This is the floor of a 55 kg waiter robot (200 a year, damp-mopped rooms), inside a skirt of 269 mm inner radius. In mm from its centre, front −y, it takes castors (M6 on 48 squares at ±72, −195 and ±138, 155; 600 N at most), skids (M6, ±19, −235), pivot blocks (M6, ±15 and ±9 about ±120, 62), spring posts (M6, ±170, −60), pillars to stiff decks above (M8, ±120, −92 and ±120, 62), skirt brackets (M4 from below, radius 252 at 60, 120, 200, 230, 310, 340°), M4 screws at ±104, 92; ±18, 243; ±30, −47; ±30, −165, and a grommet (hole 30) at 0, −112. Castors and skids unbolt from below only, and so does each drive, which passes up through the plate: motor x 18–102, y ±30; its flange and the gearbox to x 146, y ±40; arm x 146–150, y −75 to 42; bearing housing x 150–214, y ±33; wheel x 194–226, y ±53, all tipping up to 2.5 fore and aft.

The plate has to hold many parts in place around two large gaps, so I laser-cut it from 4 mm S235 and zinc it. It is a disc of 260 mm radius, 9 mm inside the skirt.

Each drive's bay is open to the side, so the wheel can slide off and the drive drops straight down. A 12 mm slot lets the front of the arm through. Behind the gearbox, which tips back to 42.5 mm, the bay's edge is at 44.5 mm; behind the arm, which tips back to 44.5 mm, it is at 59 mm. A spine only 28 mm wide remains between the bays; the pillars and decks must tie the two halves together.

A front castor at 600 N bends its half of the plate at the front pillar, 103 mm behind it, or 126 mm when its wheel points forward: 76,000 N mm over about 235 × 4² / 6 = 630 mm³ gives 120 MPa.

Castor and skid holes are 8.7 mm, for clinch nuts, so nobody has to hold a nut above. The other M4 screws go into threads in the plate; the skirt brackets get clearance holes.

CAD program (CadQuery, mm):

```python
"""Chassis plate. Each drive's bay is open to the side, so that its wheel slides off and the whole drive drops out."""

import math
import cadquery as cq

SIDES = (1, -1)  # left, right
CLEAR = {3: 3.4, 4: 4.5, 5: 5.5, 6: 6.6, 8: 9}  # clearance holes
CLINCH_HOLE = {3: 4.2, 5: 6.4, 6: 8.7}  # for self-clinching nuts and standoffs
BRACKET_TURNS, BRACKET_R = (60, 120, 200, 230, 310, 340), 252
CHASSIS_T = 4
CHASSIS_R = 260
FRONT_CASTOR, REAR_CASTOR = (72, -195), (138, 155)  # their wheels swing 8 inside the hem
CASTORS = [(side * x, y) for x, y in (FRONT_CASTOR, REAR_CASTOR) for side in SIDES]
CASTOR_HOLES = 48
CASTOR_BOLTS = [(x + i * CASTOR_HOLES / 2, y + k * CASTOR_HOLES / 2) for x, y in CASTORS for i in SIDES for k in SIDES]
SKIDS = [(side * 19, -235) for side in SIDES]
PILLAR_X, PIVOT_Y = 120, 62  # the rear pillars stand over the swing arms' pivots
PILLARS = [(side * PILLAR_X, y) for y in (-92, PIVOT_Y) for side in SIDES]
GROMMET_HOLE = 30
FLOOR_GROMMET = (0, -112)
PAN_SCREWS = [(side * 104, 92) for side in SIDES]
CLAMP_SCREWS = [(side * 18, 243) for side in SIDES]
HANGER_Y = -106
HANGER_L = 92
HANGER_SCREWS = [(i * 30, HANGER_Y + k * (HANGER_L / 2 + 13)) for i in SIDES for k in SIDES]
GEAR_X = 146
SWING_T = 4
SWING_W = 60
BLOCK_X = GEAR_X + SWING_T - SWING_W / 2
BLOCK_SCREWS = [(i * 15, k * 9) for i in SIDES for k in SIDES]
GUIDE_X = 170
GUIDE_Y = -60
NOSE_W = 30


def pair(middle, apart):
    return [middle + side * apart / 2 for side in SIDES]


def polar(radius, degrees):
    return radius * math.cos(math.radians(degrees)), radius * math.sin(math.radians(degrees))


slot, tip = pair(GEAR_X + SWING_T / 2, 3 * SWING_T), GUIDE_Y - NOSE_W / 2 - 8
# round motor, gearbox, the swing arm's neck and the wheel
bay = (
    cq.Workplane("XY")
    .polyline([(14, -36), (96, -36), (96, -47), (slot[1], -47), (slot[1], tip), (slot[0], tip), (slot[0], -47), (188, -47), (188, -59), (CHASSIS_R + 10, -59), (CHASSIS_R + 10, 59),
               (slot[1], 59), (slot[1], 44.5), (96, 44.5), (96, 36), (14, 36)])
    .close()
    .extrude(CHASSIS_T)
)
plate = (
    cq.Workplane("XY")
    .circle(CHASSIS_R)
    .extrude(CHASSIS_T)
    .cut(bay)
    .cut(bay.mirror("YZ"))
    .edges("|Z")
    .fillet(4)
)
holes = {CLINCH_HOLE[6]: CASTOR_BOLTS + SKIDS, CLEAR[6]: [(side * BLOCK_X + x, PIVOT_Y + y) for side in SIDES for x, y in BLOCK_SCREWS] + [(side * GUIDE_X, GUIDE_Y) for side in SIDES],
         CLEAR[8]: PILLARS, CLEAR[4]: [polar(BRACKET_R, a) for a in BRACKET_TURNS], 4: PAN_SCREWS + CLAMP_SCREWS + HANGER_SCREWS, GROMMET_HOLE: [FLOOR_GROMMET]}
for d, places in holes.items():
    plate = plate.cut(cq.Workplane("XY").pushPoints(places).circle(d / 2).extrude(CHASSIS_T))

result = plate
```
